Please design the right side wall of a grapple frame; 300 a year, outdoors. Datum: midway between the two jaw pivots. "Out" is along the frame; "across" is from the frame's middle plane.

- Pivot bosses, 55 mm diameter, sit 183 out at each end.
- The floor plate's top lies 31 below datum as far as 42 out, then falls at 27° to 155 out, over a 19 mm bend.
- The top plate's edge is 114 across, 160 to 172 up.
- Sloping plates close the shoulders, from 102 out and 168 up to 180 out and 108 up.
- Jaw stops wait 181 out, 62 to 88 up, 128 to 138 across. If a jaw is forced open they strike this wall's end.
- Pin ends reach 123 across; the jaws' sides start at 153.

Gripping pulls each boss outward with 30 kN, or with 69 kN if one jaw takes the whole force.

The wall must stand at 128 to 138 mm across to meet the stops, yet reach a top plate whose edge is at 114. One piece of 10 mm S355 does both: laser-cut, then bent once on the brake. The upper part leans in 11° from 94 mm up, over an inside radius of 20. Left straight, its inner face would miss the top plate by 14 mm.

Round each 55.4 mm boss hole the nose has a 42 mm radius, which leaves a 14.3 mm ring. Even without help from the weld, 69 kN would put 69,000 / (2 × 14.3 × 10) = 241 MPa in that ring, under the steel's 355.

The lower edge copies the floor plate, including its 19 mm bend, so the weld gap stays even. Above the noses the ends stop at 180 mm, 1 mm short of the jaw stops. A window with R20 corners takes out about 0.8 kg.

The model, in CadQuery:

```python
"""Right cheek. z = 0 is the outer face; the top leans in toward +z."""

import cadquery as cq
from math import acos, atan2, cos, degrees, dist, radians, sin, sqrt, tan


def polar(radius, angle, centre=(0, 0)):
    return centre[0] + radius * cos(radians(angle)), centre[1] + radius * sin(radians(angle))


def bearing_of(point, centre=(0, 0)):
    return degrees(atan2(point[1] - centre[1], point[0] - centre[0]))


def touch(point, centre, radius, side):
    """Where a line from the point touches a circle; side 1 is anticlockwise from the point."""
    return polar(radius, bearing_of(point, centre) + side * degrees(acos(radius / dist(point, centre))), centre)


PIVOT_Y = 183
CHEEK_T = 10
CHEEK_END = 180
NOSE_R = 42
CHEEK_BEND_AT, CHEEK_BEND_R, CHEEK_LEAN = 94, 20, 11
CHEEK_UPPER, CHEEK_TOP, CHEEK_SHOULDER, CHEEK_BLEND = 70, 102, 8, 14
WINDOW_LOW, WINDOW_HIGH, WINDOW_FOOT, WINDOW_HEAD, WINDOW_R = 0, 64, 106, 58, 20
ARCH_TOP, ARCH_FLAT, ARCH_SLOPE, ARCH_END = -31, 42, 27, 150
BELLY_T = 5
BELLY_BEND_R = 14
BOSS_D = 55
BOSS_PLAY = 0.4


def cheek_lower():
    """The upright part of a cheek: an arch below, a nose round each pivot, and the window."""
    pivot = (PIVOT_Y, 0)
    heel = (ARCH_END, ARCH_TOP - (ARCH_END - ARCH_FLAT) * tan(radians(ARCH_SLOPE)))
    chin, neck = touch(heel, pivot, NOSE_R, 1), (CHEEK_END, sqrt(NOSE_R**2 - (PIVOT_Y - CHEEK_END) ** 2))
    window = (
        cq.Workplane("XY")
        .polyline([
            (-WINDOW_FOOT, WINDOW_LOW),
            (WINDOW_FOOT, WINDOW_LOW),
            (WINDOW_HEAD, WINDOW_HIGH),
            (-WINDOW_HEAD, WINDOW_HIGH),
        ])
        .close()
        .extrude(CHEEK_T)
        .edges("|Z")
        .fillet(WINDOW_R)
    )
    bosses = (
        cq.Workplane("XY")
        .pushPoints([(-PIVOT_Y, 0), (PIVOT_Y, 0)])
        .circle((BOSS_D + BOSS_PLAY) / 2)
        .extrude(CHEEK_T)
    )
    return (
        cq.Workplane("XY")
        .moveTo(-ARCH_FLAT, ARCH_TOP)
        .lineTo(ARCH_FLAT, ARCH_TOP)
        .lineTo(*heel)
        .lineTo(*chin)
        .threePointArc((PIVOT_Y + NOSE_R, 0), neck)
        .lineTo(CHEEK_END, CHEEK_BEND_AT)
        .lineTo(-CHEEK_END, CHEEK_BEND_AT)
        .lineTo(-neck[0], neck[1])
        .threePointArc((-PIVOT_Y - NOSE_R, 0), (-chin[0], chin[1]))
        .lineTo(-heel[0], heel[1])
        .close()
        .extrude(CHEEK_T)
        .edges("|Z")
        .filter(lambda e: abs(e.Center().y - ARCH_TOP) < 0.01)
        .fillet(BELLY_BEND_R + BELLY_T)
        .edges("|Z")
        .filter(lambda e: abs(e.Center().y - neck[1]) < 0.01)
        .fillet(8)
        .cut(window)
        .cut(bosses)
    )


def cheek_upper():
    """The leaning part, from the end of the bend."""
    half = [(CHEEK_END, 0), (CHEEK_END, CHEEK_SHOULDER), (CHEEK_TOP, CHEEK_UPPER)]
    return (
        cq.Workplane("XY", origin=(0, CHEEK_BEND_AT, 0))
        .polyline([*half, *[(-x, y) for x, y in reversed(half)]])
        .close()
        .extrude(CHEEK_T)
        .edges("|Z and (not <Y)")
        .fillet(CHEEK_BLEND)
        .rotate(
            (0, CHEEK_BEND_AT, CHEEK_T + CHEEK_BEND_R),
            (1, CHEEK_BEND_AT, CHEEK_T + CHEEK_BEND_R),
            CHEEK_LEAN,
        )
    )


bend = (
    cq.Workplane("XZ", origin=(0, CHEEK_BEND_AT, 0))
    .center(0, CHEEK_T / 2)
    .rect(2 * CHEEK_END, CHEEK_T)
    .revolve(CHEEK_LEAN, (0, CHEEK_T / 2 + CHEEK_BEND_R), (1, CHEEK_T / 2 + CHEEK_BEND_R))
)

result = cheek_lower().union(bend).union(cheek_upper())
```
